Please design the right side of a paint drawer that slides wood on wood. Datums are the drawer's front face, the underside of its frame and its outer right face.

The drawer is 510 mm long and 226.8 mm wide outside. Front and back are 10 mm thick and can be cut to suit your corners. A palette 204 mm wide must drop in between the sides. The lid leaves 40.6 mm of height. An 8 mm cross divider is centred 102 mm from the front, and its end stops 6 mm short of your outer face.

A grooved steel pin, 5 mm thick and 16 mm long, must stick out 6 mm on the right, 492 mm from the front and 31 mm up. It guides the drawer and takes about 20 N up or down. Damp use; 2,000 a year.

The palette leaves 11.4 mm for each side, so I take 10 mm beech, planed, 510 mm long and 39 mm high. That keeps 1.6 mm below the lid.

Both ends have fingers 10 mm wide with 10 mm gaps, cut right through and glued to front and back; the top finger is 9 mm wide. A housing 8 mm wide and 4 mm deep takes the divider's end. It runs the full height, so the cutter passes straight across.

The pin's hole is 4.9 mm for a 5 mm pin, a drive fit, and goes through the full 10 mm. The other 6 mm of the pin then stands outside. Above the hole 5.5 mm of wood remains, which is ample for 20 N. The grain runs lengthwise, so the side stays true in length. Its height can grow by about 0.9 mm in the wet. A side 40 mm high would have only 0.6 mm below the lid, 0.3 mm too little, and could keep the lid from shutting; at 39 mm it keeps 0.7 mm when swollen. The drawer's left side needs the same 39 mm, which I ask of its designer.

The part in CadQuery (millimetres):

```python
"""Right drawer side.

X runs back from the drawer's front face and Z up from the underside of its frame.
Y = 0 is the middle of the thickness; the outer right face is at Y = -5.
"""

import cadquery as cq

PLY = 4
FINGER = 10  # width of each finger and each gap in the corner joints; the top finger is 1 narrower
FRONT_GAPS = (0, 2)
TIGHT = 0.1  # the hole is this much under the pin's 5 mm; the ridges beside the pin's grooves bite into the wood
HOUSING = 4  # depth of housing joints
BOX_L = 525
WALL = 15
RAIL_H = 30
DRAWER_L = BOX_L - WALL
DRAWER_H = 39  # leaves 1.6 below the lid, as the side can swell 0.9 in the wet
DRAWER_T = 10
DIVIDER_Y = 102
DIVIDER_T = 8
PIN_Y = 492
PIN_Z = 65
PIN_D = 5
END_T = 18

ON_END, ON_EDGE = (False, True, False), (True, True, False)

hand = 1

finger_gaps = (
    cq.Workplane("XY")
    .pushPoints([(x, 0, row * FINGER) for x in (0, DRAWER_L) for row in FRONT_GAPS])
    .box(2 * DRAWER_T, END_T, FINGER, centered=ON_EDGE)
)

housing = cq.Workplane("XY", origin=(DIVIDER_Y, hand * DRAWER_T / 2, 0)).box(
    DIVIDER_T, 2 * HOUSING, DRAWER_H, centered=ON_EDGE
)

pin_hole = (
    cq.Workplane("XZ", origin=(PIN_Y, DRAWER_T / 2, PIN_Z - RAIL_H - PLY))
    .circle((PIN_D - TIGHT) / 2)
    .extrude(DRAWER_T)
)

result = (
    cq.Workplane("XY")
    .box(DRAWER_L, DRAWER_T, DRAWER_H, centered=ON_END)
    .cut(finger_gaps)
    .cut(housing)
    .cut(pin_hole)
)
```
